When a line worker hangs a fuse holder in its hinge with a long stick, the trunnions can miss the hooks and drop in between hinge and insulator. This part closes that gap and turns them back.

Datum: the centre of an M8 bolt on the upper face of the hinge's post, x up the insulator, z away from it. The post is 30 mm wide and ends at z = 18.5. The hinge's cheeks measure 71 mm over their outsides. Their upper edge runs from x = 1, z = 19 to x = 7, z = 56.5. Between them the back of the sprung lower contact, 53 mm wide, stands out to x = 5.5 from z = 29 to z = 32; below that it bends away with an outside radius of 6 mm. The trunnions are 76 mm across and come to rest at x = −24, z = 48.5. The holder's lifting eye, 4.5 mm thick, needs a free lane 12 mm wide in the middle, from z = 40 outward.

It shares the post's bolt and sees only knocks from the holder. Outdoor use; 20,000 a year.

Knocks are the only load, so thin sheet will do: 1.5 mm mild steel, formed in a progressive die and zinc coated.

A foot as wide as the post lies under the bolt. At z = 10 the sheet kinks and leans 18° up the insulator, which takes it clear of the cheeks' upper edge and, by only 0.3 mm, of the lower contact's back. One degree less would use that up, so the kink may come out at 18° to 20°, but not under 18°. It runs on for 44 mm, to about z = 52, and so backs the mouth of the hooks. The web is 76 mm wide, as wide as the trunnions.

Two wings, 18 mm high, fold down outside the cheeks. They stiffen the web. With 73 mm between them they also straddle the 71 mm hinge, so the guide can't turn far on its single bolt.

Reliefs beside the foot let the kink be bent without tearing the wider web. A slot 14 mm wide and 16 mm deep in the outer edge passes the lifting eye.

CAD program (CadQuery, mm):

```python
"""Guide."""

from math import cos, radians, sin, tan
import cadquery as cq

M8_HOLE = 8.5
POST_W = 30
GUIDE_W, GUIDE_L, GUIDE_T, GUIDE_LEAN, GUIDE_KNEE, WING_H = 76, 44, 1.5, 18, 10, 18


def polar(length, angle):
    return cq.Vector(length * cos(radians(angle)), length * sin(radians(angle)))


def rounded(*corners):
    """Plate across the guide, its outline through corners (x, z, radius)."""
    plate = cq.Workplane("XZ").polyline([c[:2] for c in corners]).close().extrude(GUIDE_W, both=True)
    for x, z, radius in corners:
        if radius:
            plate = plate.edges(cq.selectors.NearestToPointSelector((x, 0, z))).fillet(radius)
    return plate


knee, skirt = cq.Vector(GUIDE_T / 2, GUIDE_KNEE), 7

# channel, with z running up the web
base = cq.Workplane("XY", origin=(-WING_H, 0, -skirt))
inside = (
    base.box(WING_H - GUIDE_T / 2, GUIDE_W - 2 * GUIDE_T, GUIDE_L + skirt, centered=(False, True, False))
    .edges("|Z and >X").fillet(GUIDE_T)
)
channel = (
    base.box(WING_H + GUIDE_T / 2, GUIDE_W, GUIDE_L + skirt, centered=(False, True, False))
    .edges("|Z and >X").fillet(2 * GUIDE_T)
    .cut(inside)
    .intersect(
        rounded((1, -skirt, 0), (1, GUIDE_L, 0), (-3, GUIDE_L, 0), (-WING_H, GUIDE_L - 7, 13), (3 - WING_H, 1, 5), (-5, -skirt, 3))
    )
)
# relief beside the foot
relief = (
    cq.Workplane("XY", origin=(0, 0, -skirt))
    .box(2 * GUIDE_T, POST_W + 4, 2 * (skirt + 3))
    .edges("|X").fillet(1)
)
# the lifting eye passes here
notch = (
    cq.Workplane("XY", origin=(0, 0, GUIDE_L))
    .box(2 * GUIDE_T, 14, 32)
    .edges("|X").fillet(5)
)
channel = channel.cut(relief).cut(notch)

# foot, bent at the knee
end = knee + polar(skirt, 90 - GUIDE_LEAN)
half = polar(GUIDE_T / 2, -GUIDE_LEAN)
miter = GUIDE_T / 2 * tan(radians(GUIDE_LEAN / 2))
outer, inner = (0, GUIDE_KNEE + miter), (GUIDE_T, GUIDE_KNEE - miter)
foot = (
    cq.Workplane("XZ")
    .polyline([
        (0, -GUIDE_KNEE),
        outer,
        (end - half).toTuple()[:2],
        (end + half).toTuple()[:2],
        inner,
        (GUIDE_T, -GUIDE_KNEE),
    ])
    .close()
    .extrude(POST_W / 2, both=True)
    .edges(cq.selectors.NearestToPointSelector((outer[0], 0, outer[1]))).fillet(2 * GUIDE_T)
    .edges(cq.selectors.NearestToPointSelector((inner[0], 0, inner[1]))).fillet(GUIDE_T)
    .edges("|X").fillet(4)
    .cut(cq.Workplane("YZ").circle(M8_HOLE / 2).extrude(2 * GUIDE_T, both=True))
)

guide = foot.union(
    channel.rotate((0, 0, 0), (0, 1, 0), GUIDE_LEAN).translate((knee.x, 0, knee.y))
)

result = guide
```
